A laser scanner spins on top of a household robot and needs a fixed guard that lets it see nearly all round. Taking the scanner's axis and the deck's upper face as datum, the spinning head is 56 mm across and 16.9 mm high, its lenses are up to 8 mm across and centred 8.75 mm up, and the 3 mm deck has 2.4 mm holes on a 32 mm radius at 55 and 125 degrees to each side of straight ahead; a 2 mm trim disc with a 75.4 mm hole surrounds the guard's foot. It may stand 25 mm above the deck, must bear a 25 N sideways push when the robot drives under low furniture, and is needed 100,000 times a year.

Four deck holes suggest four posts, each carrying the roof and taking a screw from below, so no fixing shows. They are 4.6 mm thick at the top with 1.8 mm pilot holes, and each hides only about 8 degrees of the view.

The opening runs from 4 to 13.5 mm above the deck, which clears the 8 mm lenses. Under it a collar of 75 mm fills the trim disc's hole. The roof is 1.7 mm thick and tops out at 20.5 mm; its underside clears the spinning head by 1.9 mm, and the posts clear it by 1.7 mm.

A 25 N push puts about 6 N on each post. Over 13.5 mm, held at both ends, that is about 6 MPa at the thin end, which is little for PC-ABS.

I mould it in one piece. The core passes up between the posts and forms the view slots, so the mould needs no slides.

The part in build123d (millimetres):

```python
"""Turret cap, about the scanner's axis. x points straight ahead, and z = 0 is the floor, 73.5 below the deck's upper face."""

import math
from build123d import *

def polar(r, angle, about=(0, 0)):
    return (about[0] + r * math.cos(math.radians(angle)), about[1] + r * math.sin(math.radians(angle)))


DRAFT = 0.6
SMALL_BOSS = 4.6
SMALL_PILOT = 1.8
HEIGHT = 94
DECK = 73.5
TURRET_R = 35
COLLAR_R = 37.5
SCAN_SLOT = (77.5, 87)
TURRET_POSTS = [polar(32, side * angle) for angle in (55, 125) for side in (1, -1)]


def disc(at, d):
    return Face(Wire.make_circle(d / 2, Plane((*at, 0))))


def discs(points, d):
    return [disc(at, d) for at in points]


def poly(*corners):
    """A face through corners (x, y) or (x, y, radius)."""
    if sum(a[0] * b[1] - b[0] * a[1] for a, b in zip(corners, corners[1:] + corners[:1])) < 0:
        corners = corners[::-1]
    face = Face(Wire.make_polygon([(c[0], c[1], 0) for c in corners]))
    for x, y, radius in (c for c in corners if len(c) == 3 and c[2]):
        face = face.fillet_2d(radius, [face.vertices().sort_by_distance((x, y, 0))[0]])
    return face


def rect(x0, x1, y0, y1, radius=0):
    return poly((x0, y0, radius), (x1, y0, radius), (x1, y1, radius), (x0, y1, radius))


def listed(shapes):
    return [s for item in shapes for s in listed(item)] if isinstance(shapes, (list, tuple)) else [shapes]


def drawn(sketches, start, end, draft=DRAFT, along="z"):
    """Solids that have the sketches' outline at start and narrow toward end. Along x a sketch is (y, z), along y it is (x, z)."""
    plane, sign = {"z": (Plane.XY, 1), "x": (Plane.YZ, 1), "y": (Plane.XZ, -1)}[along]
    solids = []
    for face in [f for sketch in listed(sketches) for f in sketch.faces()]:
        solid = Solid.extrude(Pos(Z=sign * start) * face, (0, 0, sign * (end - start)))
        if draft:
            sides = [f for f in solid.faces() if abs(f.normal_at().Z) < 0.5]
            solid = solid.draft(sides, Plane((0, 0, sign * start), z_dir=(0, 0, sign * (end - start))), draft)
        solids.append(plane.location * solid)
    return solids


def spun(profile, at=(0, 0)):
    """A profile of (r, z) or (r, z, radius), revolved about an upright axis."""
    return Pos(*at) * Solid.revolve(Plane.XZ.location * poly(*profile), 360, Axis.Z)


def pad(sketches, start, end, draft=DRAFT, along="z"):
    add(drawn(sketches, start, end, draft, along))


def pocket(sketches, start, end, draft=DRAFT, along="z"):
    add(drawn(sketches, start, end, draft, along), mode=Mode.SUBTRACT)


def cored(points, d, mouth, floor, along="z"):
    """Moulded holes, d wide at the mouth."""
    pocket(discs(points, d), mouth, floor, DRAFT, along)


def turn(profile, at=(0, 0), mode=Mode.ADD):
    add(spun(profile, at), mode=mode)


def cut(*solids):
    add(listed(solids), mode=Mode.SUBTRACT)


def scan_slots():
    posts = [Rot(Z=math.degrees(math.atan2(y, x))) * rect(30, 40, -1.7, 1.7) for x, y in TURRET_POSTS]
    return drawn(disc((0, 0), 2 * TURRET_R + 1), DECK - 1, SCAN_SLOT[1])[0] - drawn(posts, HEIGHT, DECK - 2)


sill = SCAN_SLOT[0]
with BuildPart() as part:
    turn([(0, HEIGHT), (TURRET_R - 1.5, HEIGHT), (TURRET_R, HEIGHT - 1.5), (TURRET_R + 0.2, sill), (COLLAR_R - 1, sill), (COLLAR_R - 0.05, sill - 1.5), (COLLAR_R, DECK),
          (TURRET_R - 1.5, DECK), (TURRET_R - 1.7, HEIGHT - 2.6), (TURRET_R - 2.6, HEIGHT - 1.7), (0, HEIGHT - 1.7)])
    cut(scan_slots())
    pad(discs(TURRET_POSTS, SMALL_BOSS), HEIGHT - 1.5, DECK)
    cored(TURRET_POSTS, SMALL_PILOT, DECK, HEIGHT - 4)

result = part.part
```
